We need the contact through which a robotic mower charges at 21 V and 1 A. Two sit in a plastic socket in the nose, mirrored about its centre line.

Datum: the socket's floor, at an M3 screw 17 mm from the centre line. The screw also carries the current inward. Two low ribs, 9.4 mm apart, run on either side of the screw toward the centre line. A fixed fin, 12 mm thick at its root, stands on the centre line.

The dock's contact face slides in toward the floor. It lies 9.5 mm from the centre line and looks toward it. The contact must press outward on that face, and spring back after every docking, several times a day. The socket is 19.5 mm deep, and the contact must stay inside it. It gets wet and dirty. Quantity: 120,000 a year.

The contact must be spring, conductor and terminal in one, so it is a strip of phosphor bronze, 9 × 0.5 mm, bent in a progressive die and nickel plated against the wet. The 9 mm width sits between the socket's ribs, which keep it from turning under the screw; the hole is 3.3 mm.

The foot runs toward the fin, then the leaf turns up by 98 degrees and leans outward. A second bend of 33 degrees back makes a rounded knee, and the tip slopes inward as a lead-in for the dock. The knee stands 10.3 mm from the centre line, so the dock's face presses it in 0.8 mm. With 12 mm of leaf, 3EI/L³ gives about 18 N/mm; the first bend and the 4 mm of foot beyond the screw's head flex too, which leaves about 12 N/mm, hence some 10 N and 320 MPa, which hard bronze strip takes. The tip ends about 17 mm above the floor, inside the socket.

The foot's straight length, 14.1 mm with the hole 7.5 mm from the heel, sets this press. The contact has 0.15 mm of play on its screw, the screw has as much in the socket's 3.3 mm hole, and one degree in the first bend moves the knee 0.2 mm: 0.5 mm in all. With a foot of 14.5 mm the press would be only 0.4 mm, and a contact might not touch the dock. At 14.1 mm it is 0.3 to 1.3 mm with those errors: 4 to 16 N and at most some 500 MPa. The strip is therefore spring-hard, and its grain runs along the contact, so that it takes the bends without cracking.

The model, in CadQuery:

```python
"""Charge contact."""

import math
import cadquery as cq

CONTACT_T = 0.5  # spring-hard strip, its grain along the contact
CONTACT_W = 9
CONTACT_BEND = 1.5
CONTACT_HEEL, CONTACT_LEGS, CONTACT_TURNS = 7.5, (14.1, 10, 4.5), (98, -33)  # the first leg sets the press on the dock


def polar(radius, degrees):
    return radius * math.cos(math.radians(degrees)), radius * math.sin(math.radians(degrees))


def strip(legs, turns, t, radius, width, start):
    """A strip whose underside starts at x = start on z = 0 and runs along +x; it turns up (+) or down between its legs."""
    profile, way = cq.Workplane("XZ").moveTo(start, 0), 0.0
    # out along the underside, then back along the top
    for side_legs, side_turns in ((legs, turns), (legs[::-1], [-turn for turn in turns[::-1]])):
        for leg, turn in zip(side_legs, [*side_turns, 0]):
            profile = profile.polarLine(leg, way)
            if turn:
                reach = radius + t if turn > 0 else radius
                chord = 2 * reach * math.sin(math.radians(abs(turn) / 2))
                profile = profile.tangentArcPoint(polar(chord, way + turn / 2), relative=True)
                way += turn
        profile = profile.polarLine(t, way + 90)
        way += 180
    return profile.close().extrude(width / 2, both=True)


contact = strip(CONTACT_LEGS, CONTACT_TURNS, CONTACT_T, CONTACT_BEND, CONTACT_W, -CONTACT_HEEL)
contact = contact.cut(cq.Workplane("XY").circle(1.65).extrude(1.5, both=True))

result = contact
```
